This rail closes the bottom of a wheeled cabinet's open front and carries two swing doors. Positions are from the middle of its length, its underside and the centre line of its depth.

- Corner posts: faces 1,466 mm apart, 40 mm deep.
- Corner brackets on the inner face: 6.6 mm holes at ±703, 20 and 60 mm high.
- Foot plates below: 6.6 mm holes at ±683 on the centre line.
- A 40 mm square post stands on top at the middle; an M8 screw reaches it from below.
- Door pivot plates on top: 5.5 mm holes at ±695.6 (3.2 mm toward the front) and ±676.7 (3.3 mm toward the rear).
- Door catches on top: 5.5 mm holes at ±58.5 and ±114.5 on the centre line.
- Top face 80 mm above the underside.
- Each pivot: 80 N down, 50 N sideways.
- The cabinet holds 208 V gear. Its frame, this rail included, is earthed through the screws in its bare threads.
- Indoors, wood dust; hands touch the ends. 40 a year.

The loads are small. What the rail needs is solid metal wherever a neighbour's screw arrives, on three faces. A 40 × 80 mm extruded profile in 6063-T6 gives that without milling: it is bought anodised, then sawn to 1,466 mm, drilled and tapped. The threads come after the anodising because its oxide insulates: left bare, they earth the rail through the bracket screws.

Its walls are 4 mm, but a 14 mm web runs up the middle and two more cross it at 20 and 60 mm. The M6 bracket threads enter the cross webs. The M6 foot threads and the M5 threads on top enter the middle web. The pivot screws sit 3.3 mm off centre, so their threads reach 5.8 mm of the web's 7 mm half width.

Threads are 11 mm deep and stop short of the 6.8 mm cores. One 9 mm hole runs right down through the middle for the post's screw. The sawn ends get a 0.25 mm edge break by hand.

CAD program (build123d, mm):

```python
"""Front sill rail."""

import math
from collections import defaultdict, namedtuple
from build123d import *

EDGE_BREAK = 0.25  # on the cut edges of sheets, rails and beams, which a hand meets
AIR_THREAD, PIPE_THREAD = 9.7, 42  # ISO 7 R 1/8, and G 1 1/4
PITCH = {2: 0.4, 2.5: 0.45, 3: 0.5, 4: 0.7, 5: 0.8, 6: 1, 8: 1.25, AIR_THREAD: 0.907, 10: 1.5, 12: 1.75, 20: 1.5, 25: 1.5, PIPE_THREAD: 2.309, 50: 1.5}
CLEAR = {2.5: 2.9, 3: 3.4, 4: 4.5, 5: 5.5, 6: 6.6, 8: 9, 10: 11}
SUNK_BELOW = 0.25  # countersunk heads lie this far under the surface
HALF = 813
BAR = 40
POST_R = 80
SPAN = HALF - POST_R
BRACKET_HOLE = 30
BEAM_Y = (-560, -130, 130, 560)
TABLE_BEAM_Y = (-660, *BEAM_Y[1:3], 660)
DECK_SCREWS = (-130, 130)
PANEL_SCREWS = (-650, -200, 200, 650)
DOOR_X = 376.5
DOOR_WIDTH = 709
LATCH_X = (-162, 162)
BOLT_DEPTH = 8.5
PIVOT = 7
HINGE_SCREWS = (30, 50)
HINGE_SLANT = 19
CATCH_X, CATCH_SCREWS = 290, (-28, 28)  # the magnetic catch, from the door's middle toward its free edge
STAY_X = 40
BOX_X = 98
BOX_WIDTH = 120
STOP_BOX_WIDTH = 74
SENSOR_X = 655
UP, DOWN, FRONT, BACK = (0, 0, 1), (0, 0, -1), (0, -1, 0), (0, 1, 0)
Drilling = namedtuple("Drilling", "at way d depth kind sink fine", defaults=("", 0, 0))


def polar(r, angle, z=0):
    return (r * math.cos(math.radians(angle)), r * math.sin(math.radians(angle)), z)


def tapped(spots, way, thread, depth):
    return [Drilling(at, way, thread, depth, "tap") for at in spots]


def through(spots, way, thread, depth, sunk=0):
    return [Drilling(at, way, CLEAR[thread], depth + 0.5, "", sunk and sunk * thread + 2 * SUNK_BELOW) for at in spots]


def drill(holes):
    """Cuts drilled, tapped and countersunk holes into the part that is being built."""
    kinds = defaultdict(list)
    for hole in holes:
        kinds[hole[2:]].append(Plane(hole.at, z_dir=hole.way))
    for (d, depth, kind, sink, fine), mouths in kinds.items():
        pitch = fine or PITCH[d] if kind == "tap" else 0
        core, deep = d - pitch, depth + 2 * pitch
        mouth = [(0, -0.2), (sink / 2 + 0.2, -0.2), (d / 2, (sink - d) / 2)] if sink else [(0, 0), (d / 2, 0)]
        runout = [(core / 2, depth), (core / 2, deep)] if kind == "tap" else []
        tool = Solid.revolve(half_section([*mouth, (d / 2, depth), *runout, (0, deep + 0.3 * core)]).face(), 360, Axis.Z)
        with Locations(*mouths):
            add(tool, rotation=(0, 0, 45), mode=Mode.SUBTRACT)


def corners(profile):
    """A turned profile of (r, z, chamfer, radius of the arc that leads there), with its chamfers worked out: (r, z, radius)."""
    points = []
    for before, (r, z, *more), after in zip([profile[-1], *profile], profile, [*profile[1:], profile[0]]):
        edge, radius = (*more, 0, 0)[:2]
        for other in (before, after) if edge else ():
            share = edge / math.dist((r, z), other[:2])
            points.append((r + (other[0] - r) * share, z + (other[1] - z) * share, 0))
        if not edge:
            points.append((r, z, radius))
    return points


def half_section(profile):
    """The sketch of a turned profile, to revolve about z."""
    points = corners(profile)
    with BuildSketch(Plane.XZ) as sketch:
        with BuildLine():
            for (r0, z0, _), (r1, z1, radius) in zip(points, [*points[1:], points[0]]):
                RadiusArc((r0, z0), (r1, z1), radius) if radius else Line((r0, z0), (r1, z1))
        make_face()
    return sketch.sketch


def end_faces(part, axis):
    first, *_, last = part.faces().filter_by(axis).sort_by(axis)
    return first, last


def cores(height):
    """Heights of a profile's screw cores, over its underside."""
    return range(BAR // 2, height, BAR)


def bar_section(height, plane):
    """Closed-face aluminium profile, 40 wide, with crossed webs that take screws, and an M8 core where they cross."""
    with BuildSketch(plane) as sketch:
        RectangleRounded(BAR, height, 2)
        with GridLocations(23, height - 17, 2, 2):
            RectangleRounded(9, 9, 2, mode=Mode.SUBTRACT)
        if height > BAR:
            with GridLocations(23, 0, 2, 1):
                RectangleRounded(9, 26, 2, mode=Mode.SUBTRACT)
        with Locations(*[(0, z - height / 2) for z in cores(height)]):
            Circle(3.4, mode=Mode.SUBTRACT)
    return sketch.sketch


def rail_height(tier):
    return BAR if tier == "mid" else 2 * BAR


def hinge_spots(z):
    """The pivot plates slant inward, so that their screws meet the front rails' webs."""
    return [(s * (DOOR_X + DOOR_WIDTH / 2 - PIVOT - x), PIVOT + y - BAR / 2, z) for s in (-1, 1) for x, y, _ in (polar(r, HINGE_SLANT) for r in HINGE_SCREWS)]


def rail_holes(tier, side):
    """A rail lies along x on z = 0, its outer face toward -y. Tiers: sill, mid, rim; sides: front, rear, side."""
    height, face, end = rail_height(tier), BAR / 2, SPAN - BRACKET_HOLE
    holes = tapped([(x, face, z) for x in (-end, end) for z in cores(height)], FRONT, 6, 11)
    if tier != "rim":
        holes += through([(0, 0, height)], DOWN, 8, height)
        if side != "front":
            holes += tapped([(x, -face, height - face) for x in PANEL_SCREWS], BACK, 5, 11)
    if side == "side" and tier != "mid":
        beams, beam = (BEAM_Y, height) if tier == "sill" else (TABLE_BEAM_Y, BAR)
        holes += through([(x, -face, z) for x in beams for z in cores(beam)], BACK, 8, BAR)
    if tier == "sill":
        holes += tapped([(x, 0, 0) for x in (20 - end, end - 20)], UP, 6, 11)
    if tier == "mid":
        holes += tapped([(x, 0, height) for x in DECK_SCREWS], DOWN, 5, 11)
    if (tier, side) == ("sill", "front"):
        holes += tapped(hinge_spots(height) + [(s * (DOOR_X - CATCH_X) + x, 0, height) for s in (-1, 1) for x in CATCH_SCREWS], DOWN, 5, 11)
    if (tier, side) == ("mid", "front"):
        holes += [Drilling((s * DOOR_X + x, BOLT_DEPTH - face, 0), UP, 8, 7) for s in (-1, 1) for x in LATCH_X]
        holes += tapped(hinge_spots(0), UP, 5, 11) + tapped([(s * (DOOR_X + STAY_X), 0, 0) for s in (-1, 1)], UP, 6, 12)
    if (tier, side) == ("rim", "front"):
        holes += tapped([(x + s * (width / 2 - 14), -face, face) for x, width in button_boxes() for s in (-1, 1)], BACK, 5, 11)
        holes += [Drilling((x, -face, face), BACK, 8, BAR + 1) for x, _ in button_boxes()]
    if tier == "rim" and side != "side":
        holes += tapped([(s * SENSOR_X + x, 0, height) for s in ((1,) if side == "front" else (-1, 1)) for x in (-15, 15)], DOWN, 3, 11)
    return holes


def button_boxes():
    return [(-BOX_X, BOX_WIDTH), (0, STOP_BOX_WIDTH), (BOX_X, BOX_WIDTH)]


tier = "sill"
side = "front"

height = rail_height(tier)
with BuildPart() as part:
    extrude(bar_section(height, Plane((0, 0, height / 2), x_dir=BACK, z_dir=(1, 0, 0))), SPAN, both=True)
    chamfer([edge for face in end_faces(part, Axis.X) for edge in face.outer_wire().edges()], EDGE_BREAK)
    drill(rail_holes(tier, side))

result = part.part
```
